We need lids for the two sides of a robot's wrist, 1,200 a year. One side holds gears in oil, the other loose motor leads, and both have the same flat joint face.

Take the bend axis as datum. The face is bounded by two arcs of 138 mm radius, one about the datum and one about a point 290 away, joined by straight tangents. Its rim is 19 wide. Ten M6 threads, 14 deep, lie in the middle of the rim: at ±30° and ±90° about each centre, counted from the wrist's long axis outward, and two halfway between the centres.

Gears stand up to 24 mm out of the face. The largest has a radius of 107.5, about a point 155 from the datum. The leads need about 10 mm. The lid carries no load but knocks, and it travels at the end of a long arm, so weight counts. It comes off for service.

Weight at the end of the arm counts and the only loads are knocks, so this is a shell of A356 aluminium, 6 mm thick in the roof and 6.5 at the sides. It is sand-cast, because 1,200 a year of a simple open shape hardly repays a die. Only the joint face is milled, flat enough for sealant on the oil side.

The outline and the screw pattern are symmetric about the long axis, so one lid fits both sides. It is 33 mm high and 27 inside, which leaves 3 mm over the gears. The sides slope by 3° to leave the sand, and the outer edge has an 18 mm radius against knocks.

At each screw a column stands inside the wall. The heads sink down to a seat 9 mm above the joint, so 20 mm screws do and nothing stands proud. The columns slope by 3° too, from 19 mm at the joint to 22 under the roof, as straight ones would tear the sand. They stay over 10 mm clear of the largest gear.

The part in OpenSCAD (millimetres):

```openscad
// Wrist cover.

$fn = 96;
RIM_FN = 192;  // facets of the large end radii
EDGE_FN = 64;  // facets of the rounded rims
eps = 0.1;

DRAFT = tan(1.5);

// Pitch radii: module * teeth / 2
BEND_PINION_R = 2.5 * 24 / 2;
BEND_IDLER_R = 2.5 * 84 / 2;
BEND_GEAR_R = 2.5 * 40 / 2;

PRONG_R = 138;
WRIST_RIM = 19;
IDLER_X = -(BEND_GEAR_R + BEND_IDLER_R);
BEND_MOTOR_X = IDLER_X - BEND_IDLER_R - BEND_PINION_R;
WRIST_SCREWS = [
    for (group = [[0, [-90, -30, 30, 90]],
                  [BEND_MOTOR_X, [90, 150, 210, 270]],
                  [BEND_MOTOR_X / 2, [90, 270]]])
        for (a = group[1])
            [group[0], 0] + (PRONG_R - WRIST_RIM / 2) * [cos(a), sin(a)]
];
WRIST_COVER_HIGH = 33;
WRIST_COVER_WALL = 6;

// M6 clearance holes, with the heads sunk to 9 mm above the joint
SCREW_D = 6.6;
SINK_D = 11;
SCREW_DEPTH = 9;


// Half section of a round end: it narrows upwards from `start`, and `edge` rounds its far rim.
module end_profile(start, end, inset, edge) {
    low = start - 2 * edge;
    r_low = PRONG_R - inset + 2 * DRAFT * (start - low);
    r_end = PRONG_R - inset - 2 * DRAFT * (end - start);
    intersection() {
        offset(r = edge, $fn = EDGE_FN)
            offset(delta = -edge)
                polygon([[-r_low, low], [r_low, low], [r_end, end], [-r_end, end]]);
        translate([0, start])
            square([2 * PRONG_R, end - start + 1]);
    }
}

module slab(start, end, inset = 0, edge) {
    hull()
        for (x = [0, BEND_MOTOR_X])
            translate([x, 0, 0])
                rotate_extrude($fn = RIM_FN)
                    end_profile(start, end, inset, edge);
}

module wrist_cover_skin() {
    slab(0, WRIST_COVER_HIGH, edge = 18);
}

// The screw columns are as wide as the rim at the joint, and slope like the sides to leave the sand
module screw_column() {
    low = -10 - eps;
    translate([0, 0, low])
        cylinder(h = WRIST_COVER_HIGH - low,
                 r1 = WRIST_RIM / 2 + 2 * DRAFT * low,
                 r2 = WRIST_RIM / 2 + 2 * DRAFT * WRIST_COVER_HIGH);
}

module wrist_cover_room() {
    difference() {
        slab(-10, WRIST_COVER_HIGH - WRIST_COVER_WALL, inset = WRIST_COVER_WALL, edge = 12);
        for (spot = WRIST_SCREWS)
            translate(spot)
                screw_column();
    }
}

module screw_hole() {
    translate([0, 0, -1])
        cylinder(h = SCREW_DEPTH + 2, d = SCREW_D);
    translate([0, 0, SCREW_DEPTH])
        cylinder(h = WRIST_COVER_HIGH - SCREW_DEPTH + 1, d = SINK_D);
}

difference() {
    wrist_cover_skin();
    wrist_cover_room();
    for (spot = WRIST_SCREWS)
        translate(spot)
            screw_hole();
}
```
